We need a guard over the running belt and pulleys at the end of a linear axis. It must come off with hand tools for tensioning the belt.

It closes onto an upright plate, 217 wide, 71 high and 8 thick. Four pillars with M4 threads stand 40 out from the plate's face. As one faces the pillars, they lie 103.5 to the left and 101 to the right of the plate's middle, 26.5 below and 19.5 above. Everything inside stays within the plate's outline and behind the pillars' ends.

The machine bed is 3 below the plate, and a moving load plate passes 3 above it. Neither may be touched. Fingers must not get in round the edge. The guard is visible, lives indoors behind the machine's fence and takes only knocks. 600 a year.

A folded tray suits this volume without a forming tool: 1.5 mm 5052 sheet, laser-cut, bent and powder coated.

The 3 mm above the plate sets the wall. A 1.5 mm sheet with 0.5 mm of play takes 2 mm and leaves 1 mm to the load plate and to the bed. The outside is therefore 221 x 75 mm.

The tray is 49 mm deep. Its back rests on the 40 mm pillars, and its walls reach 7.5 mm over the edge of the 8 mm plate. That overlap closes the gap to fingers without a seal, and the last 0.5 mm keeps the walls from touching whatever lies behind the plate.

The short flanges are folded first and the long ones close over their ends, with 0.3 mm between them and a small relief at each corner so the bends don't tear. Inside bend radius is 1.5 mm. The four 4.5 mm holes lie near bends, so they are drilled after folding to stay round and in place.

The model, in CadQuery:

```python
"""Belt cover. A folded tray, lying on its back; the long flanges reach over the ends of the short ones.
Origin in the middle of the back's outer face, opposite the plate's middle. z runs toward the plate, y is up when fitted,
and x runs to the left as one faces the pillars."""

import cadquery as cq

CLEAR = {3: 3.4, 4: 4.5, 5: 5.5, 6: 6.6}
WIDTH = 135
BODY_L = 710
HALF = WIDTH / 2
BOX_X, BOX_Z, BOX_PLATE_T = (-HALF, 149.5), (3, 74), 8  # the cover's top stays 1 under the load face
BOX_T, BOX_R, BOX_PLAY, BOX_SETBACK = 1.5, 1.5, 0.5, 0.5
PILLAR_L = 40
PILLARS = [(-60, 12), (-60, 58), (144.5, 58), (144.5, 12)]
BOX_BACK_Y = BODY_L + BOX_PLATE_T + PILLAR_L + BOX_T
BOX_DEPTH = BOX_BACK_Y - BODY_L - BOX_SETBACK
BOX_W, BOX_H = (b - a + 2 * (BOX_PLAY + BOX_T) for a, b in (BOX_X, BOX_Z))
BOX_MIDDLE = (sum(BOX_X) / 2, sum(BOX_Z) / 2)
BOX_HOLES = [(x - BOX_MIDDLE[0], z - BOX_MIDDLE[1]) for x, z in PILLARS]
BOX_RELIEF, BOX_CORNER_GAP = 1.5, 0.3
UP = (True, True, False)


def channel(width, length):
    """The belt cover's back with two flanges, width apart over x and running along y."""
    inside = (
        cq.Workplane("XY", origin=(0, 0, BOX_T))
        .box(width - 2 * BOX_T, length, BOX_DEPTH - BOX_T, centered=UP)
        .edges("|Y and <Z")
        .fillet(BOX_R)
    )
    return (
        cq.Workplane("XY")
        .box(width, length, BOX_DEPTH, centered=UP)
        .edges("|Y and <Z")
        .fillet(BOX_R + BOX_T)
        .cut(inside)
    )


bend = BOX_R + BOX_T
flange_h = BOX_DEPTH - bend - BOX_RELIEF
flanges = cq.Workplane("XY", origin=(0, 0, bend + BOX_RELIEF))

long_flanges = flanges.pushPoints([(0, side * (BOX_H - BOX_T) / 2) for side in (-1, 1)]).box(
    BOX_W, BOX_T, flange_h, centered=UP
)
short_flanges = flanges.pushPoints([(side * (BOX_W - BOX_T) / 2, 0) for side in (-1, 1)]).box(
    BOX_T, BOX_H - 2 * (BOX_T + BOX_CORNER_GAP), flange_h, centered=UP
)
holes = cq.Workplane("XY").pushPoints(BOX_HOLES).circle(CLEAR[4] / 2).extrude(BOX_T)

cover = (
    channel(BOX_W, BOX_H - 2 * bend)
    .union(channel(BOX_H, BOX_W - 2 * bend).rotate((0, 0, 0), (0, 0, 1), 90))
    .union(long_flanges)
    .union(short_flanges)
    .cut(holes)
)

result = cover
```
